Two upright ball-screw axes of a router cell each hang their 25 mm screw from this part (120 a year), with up to 8.1 kN along the screw either way. It stands on the top edge of a plate 25 mm thick, whose front face is 32.5 mm behind the screw's axis, and holds a bearing pair 47 mm in diameter and 28 mm wide, clamped by a ring with four M5 screws on a 59 mm circle. Above, four motor posts with 14 mm spigots and M8 screws stand on a 130 mm circle at 45° and must centre the motor; below hang two 20 mm buffers on M6 studs, 20 mm forward of the axis and 70 mm to each side; in front, M6 screws 31 mm each side of the axis, 17.5 mm up, hold a cover on one of the two axes.

Motor and bearing must share one axis, so bearing seat and post spigots are bored from the same face in one clamping. The part is milled from 6061-T6, 115 x 160 x 35 mm, and anodised; 160 mm just covers the buffers.

The seat is 27.3 mm deep for a 28 mm pair. The bearings stand 0.7 mm proud, so the ring clamps them and not the housing. Under them stays a 7.7 mm floor with a 40 mm hole.

Three M8 screws go down into the plate's edge, 45 mm behind the axis. The worst case is thrust upwards, which tips the block about the plate's rear edge: 8.1 x 57.5 / 12.5 / 3 = 12.4 kN a screw. That is below the preload of about 17 kN of an M8 in class 8.8, so the block cannot tip off, though the joint may gape slightly at the front under peak thrust.

The part in build123d (millimetres):

```python
"""Thrust housing. Origin on its underside, on the ball screw's axis; x points to the rear."""

import math
from build123d import *

X = Vector(1, 0, 0)
Z = Vector(0, 0, 1)


def both(size, centre=0):
    return [centre - size, centre + size]


def row(count, pitch, centre=0):
    return [centre + (k - (count - 1) / 2) * pitch for k in range(count)]


def grid(xs, ys, zs):
    xs, ys, zs = (v if isinstance(v, list) else [v] for v in (xs, ys, zs))
    return [(x, y, z) for x in xs for y in ys for z in zs]


def ring(circle, angles, z, x=0):
    return [(x + circle / 2 * math.cos(math.radians(a)), circle / 2 * math.sin(math.radians(a)), z) for a in angles]


PITCH = {3: 0.5, 5: 0.8, 6: 1, 8: 1.25, 10: 1.5, 12: 1.75, 20: 2.5}
CLEAR = {3: 3.4, 5: 5.5, 6: 6.6, 8: 9, 10: 11, 12: 13.5}
LEAD_IN = 0.5
CORNERS = range(45, 360, 90)
BLOCK_25 = (48, 84, 40, 35, 6)
SERVO_CIRCLE = 130
BEARING_PAIR = (20, 30, 47, 28)
CARRIAGE_T = 25
SCREW_X = -32.5
LIFT_RAIL_Y = both(70)
SLIDE_GAP = 65
HEAD_T = 35
HEAD_SCREW_Y = row(3, 24)
RETAINER_CIRCLE = 59
BEARING_NIP = 0.7
SCREW_FOOT_Y = both(31)
TOP_BUFFER_X = -(SLIDE_GAP + BLOCK_25[2]) / 2
POST_SPIGOT = (14, 4)
ON_BASE = (Align.CENTER, Align.CENTER, Align.MIN)
ORIGIN = [(0, 0, 0)]


def span(size):
    """Limits of a size: a pair stands as it is, a number is centred."""
    return tuple(sorted(size)) if isinstance(size, tuple) else (-size / 2, size / 2)


def pegs(spots, way, d, length, mode=Mode.ADD):
    with Locations(*[Plane(spot, z_dir=way) for spot in spots]):
        Cylinder(d / 2, length, align=ON_BASE, mode=mode)


def holes(spots, way, d, depth):
    pegs(spots, way, d, depth, Mode.SUBTRACT)


def blind_threads(spots, way, d, depth):
    holes(spots, way, d, depth)
    holes(spots, way, d - PITCH[d], depth + 3 * PITCH[d])


def bored_seat(spot, way, d, depth):
    """A bore with a lead-in at its mouth."""
    holes([spot], way, d, depth)
    with Locations(Plane(spot, z_dir=way)):
        Cone(d / 2 + LEAD_IN, d / 2, LEAD_IN, align=ON_BASE, mode=Mode.SUBTRACT)


def raise_sketch(sketch, plane, length, mode=Mode.ADD):
    low, high = span(length)
    extrude(plane.offset(low) * sketch, high - low, dir=plane.z_dir, mode=mode)


def prism(plane, outline, length, mode=Mode.ADD, radius=0):
    with BuildSketch() as section:
        Polygon(*outline, align=None)
        if radius:
            fillet(section.vertices(), radius)
    raise_sketch(section.sketch, plane, length, mode)


def pad(plane, u, v, length, radius, mode=Mode.ADD):
    """A rectangle with round corners, raised from a plane."""
    (u0, u1), (v0, v1) = span(u), span(v)
    prism(plane, [(u0, v0), (u1, v0), (u1, v1), (u0, v1)], length, mode, radius)


with BuildPart() as plate:
    pad(Plane.XY, 2 * (CARRIAGE_T - SCREW_X), 160, (0, HEAD_T), 6)
    holes(ORIGIN, Z, 40, HEAD_T)
    bored_seat((0, 0, HEAD_T), -Z, BEARING_PAIR[2], BEARING_PAIR[3] - BEARING_NIP)
    blind_threads(ring(RETAINER_CIRCLE, CORNERS, HEAD_T), -Z, 5, 13)
    blind_threads(ring(SERVO_CIRCLE, CORNERS, HEAD_T), -Z, 8, 19)
    for spot in ring(SERVO_CIRCLE, CORNERS, HEAD_T):
        bored_seat(spot, -Z, *POST_SPIGOT)
    blind_threads(grid(TOP_BUFFER_X - SCREW_X, LIFT_RAIL_Y, 0), Z, 6, 13)
    blind_threads(grid(SCREW_X - CARRIAGE_T, SCREW_FOOT_Y, HEAD_T / 2), X, 6, 16)
    holes(grid(CARRIAGE_T / 2 - SCREW_X, HEAD_SCREW_Y, 0), Z, CLEAR[8], HEAD_T)

result = plate.part
```
